Two of these hold a robot's battery down on its base plate. The robot is sometimes stood on its tail for work underneath, and the pack must not shift.

Datum: the plate's top, under the pack's middle.
- The pack is 160 mm from front to back, 140 mm high, and weighs 9 kg.
- It rests on foam pads, 6 mm thick when free, which should be squeezed to 4 mm.
- The plate is 4 mm steel with M4 threads, 94 mm in front of and behind the datum, 70 mm to its left for one strap and 70 mm to its right for the other.
- A plug on the pack's top begins 30 mm to one side of the strap's middle line.
- With the robot on its tail, each strap takes half the pack's weight, 44 N, at 74 mm above the plate.
- The pack is changed from above, through an opening 280 mm wide that runs from 90 mm ahead of the datum to 88 mm behind it, and goes on, 200 mm wide, to 154 mm behind it. 600 straps a year.

A bent steel strap holds the pack in two directions with four bends and two screws. A webbing strap would stretch and let the foam push the pack up.

The inside is 144 mm high: the pack's 140 mm plus the 4 mm that the pads should keep. Screwing the feet down therefore squeezes the foam by the right amount without measuring. Inside, front to back, it is 162 mm, 1 mm clear of the pack at each end, so it drops over from above.

It is S235, 2 mm thick and 30 mm wide, which leaves 15 mm to the plug. If one leg took the 44 N alone, the stress at its root would be 44 × 74 / (30 × 2² / 6) = 163 MPa, and about 190 MPa across the screw hole, under the steel's 235.

The feet turn outward, with 4.5 mm holes. The front screw lies 4 mm under the opening's front edge, so it needs a long ball-ended key, slightly tilted; the rear one is open from above. The feet span 204 mm and the opening over them is 244 mm long, so the freed strap is lifted off the pack and moved 15 mm to the rear to come out. The blank is laser-cut, bent and powder coated.

The part in CadQuery (millimetres):

```python
"""Battery strap. Its origin is on the plate's top under the strap's own middle, 70 mm to one side of the brief's datum."""

import cadquery as cq

SIDES = (1, -1)
LIGHT = 2
BATTERY = (260, 160, 140)
STRAP_W = 30
PAD_SET = 4

CLEARANCE = {3: 3.4, 4: 4.5, 5: 5.5, 6: 6.6}

y, top, foot = BATTERY[1] / 2 + 1 + LIGHT / 2, PAD_SET + BATTERY[2] + LIGHT / 2, LIGHT / 2
half = LIGHT / 2
inside, outside = LIGHT, 2 * LIGHT  # bend radii

# Half of the bent sheet's section in (y, z), mirrored about the middle
strap = (
    cq.Workplane("YZ")
    .workplane(offset=-STRAP_W / 2)
    .moveTo(0, top + half)
    .lineTo(y + half - outside, top + half)
    .tangentArcPoint((outside, -outside))
    .lineTo(y + half, foot + half + inside)
    .tangentArcPoint((inside, -inside))
    .lineTo(y + 20, foot + half)
    .lineTo(y + 20, foot - half)
    .lineTo(y - half + outside, foot - half)
    .tangentArcPoint((-outside, outside))
    .lineTo(y - half, top - half - inside)
    .tangentArcPoint((-inside, inside))
    .lineTo(0, top - half)
    .mirrorY()
    .extrude(STRAP_W)
)

holes = (
    cq.Workplane("XY")
    .pushPoints([(0, side * (BATTERY[1] / 2 + 14)) for side in SIDES])
    .circle(CLEARANCE[4] / 2)
    .extrude(LIGHT)
)

result = strap.cut(holes)
```
